A syringe's finger lever has to lift itself after each squeeze. Design the spring that does it, to fit between lever and barrel. The datum is the lever's pivot, which lies on the barrel's axis.

The lever is an arched channel of weldable stainless sheet. From 62 to 54 mm ahead of the pivot its inside narrows to 7.5 mm at a height that rises from 6.3 to 7.0 mm above the pivot line. It stands 21° open and closes to 7.5°.

The barrel's radius is 6.25 mm, and it is free up to 21.8 mm ahead of the pivot. A 4.4 mm slot runs along its top, and a 4.2 mm wide pawl moves in it.

Give at least 50 N·mm when open, and cost the finger, 71 mm out, no more than 2 N when closed. Life is 100,000 squeezes, with steam at 134 °C. 3,000 a year.

A leaf suits the long, shallow space. I use 301 spring strip, 0.5 by 7.5 mm, laser-cut and bent.

An 8 mm tab fits the channel where it narrows to the strip's width. It is laser-welded along the edges of its front half, away from the first bend. A 32 mm arm runs back and down to a turned-up foot that slides on the barrel. The last 10 mm is forked by 4.7 mm, so its two tines stand on either side of the slot and the pawl passes between them.

The arm is bent 6° further than it sits. That gives 3.5 N at the foot: 3.5 × 15.5 = 54 N·mm. Closed, 7 N × 16 / 71 costs the finger 1.6 N.

The stress at the tab is then 7 × 36 / 0.31 ≈ 810 MPa. That is high, so bends keep an inside radius of four thicknesses, and life needs a test.

CAD program (FreeCAD, mm):

```python
"""Lever spring, drawn as it sits under the open lever. To give the preload, make the first bend 18.4 degrees, not the 12.4 drawn.

The origin is the middle of the tab's lower front edge; x runs back toward the pivot, z up. With the lever lying level,
that edge is 62 mm ahead of the pivot and 5.83 mm above it, and the tab rises 4.9 degrees toward the pivot.
"""

import math

import FreeCAD as App
import Part
from FreeCAD import Vector

LEAF_T = 0.5
LEAF_W = 7.5
LEAF_R = 2
LEAF_FORK = 4.7
FORK_L = 10
LEAF_RUNS, LEAF_BENDS = (8, 32, 2.3, 1), (-12.4, -34, 75)  # tab, arm, shin and toe, and the degrees between them


def along(heading):
    a = math.radians(heading)
    return Vector(math.cos(a), 0, math.sin(a))


def leaf_line(height):
    """Edges along the leaf at a height above its underside, with their start and end points."""
    start = Vector(0, -LEAF_W / 2, height)
    end = start + Vector(LEAF_RUNS[0], 0, 0)
    edges = [Part.makeLine(start, end)]
    heading = 0
    for angle, length in zip(LEAF_BENDS, LEAF_RUNS[1:]):
        # the bend's centre is above the leaf when it turns up, below when it turns down
        rise = (LEAF_R + LEAF_T if angle > 0 else -LEAF_R) - height
        centre = end + along(heading + 90) * rise
        middle = centre - along(heading + angle / 2 + 90) * rise
        heading += angle
        bend_end = centre - along(heading + 90) * rise
        edges.append(Part.Arc(end, middle, bend_end).toShape())
        end = bend_end + along(heading) * length
        edges.append(Part.makeLine(bend_end, end))
    return edges, start, end


underside, under_start, under_end = leaf_line(0)
top, top_start, top_end = leaf_line(LEAF_T)
tip_x = under_end.x

toe_end = Part.makeLine(under_end, top_end)
tab_end = Part.makeLine(top_start, under_start)
side = Part.Wire(underside + [toe_end] + top[::-1] + [tab_end])
leaf = Part.Face(side).extrude(Vector(0, LEAF_W, 0))

fork_r = LEAF_FORK / 2
fork_x = tip_x - FORK_L
corners = [
    Vector(fork_x + fork_r, -fork_r, -FORK_L),
    Vector(tip_x + FORK_L, -fork_r, -FORK_L),
    Vector(tip_x + FORK_L, fork_r, -FORK_L),
    Vector(fork_x + fork_r, fork_r, -FORK_L),
]
fork_end = Part.Arc(corners[-1], Vector(fork_x, 0, -FORK_L), corners[0]).toShape()
fork_outline = Part.Wire(Part.makePolygon(corners).Edges + [fork_end])
fork = Part.Face(fork_outline).extrude(Vector(0, 0, 2 * FORK_L))

result = leaf.cut(fork)
Part.show(result)
```
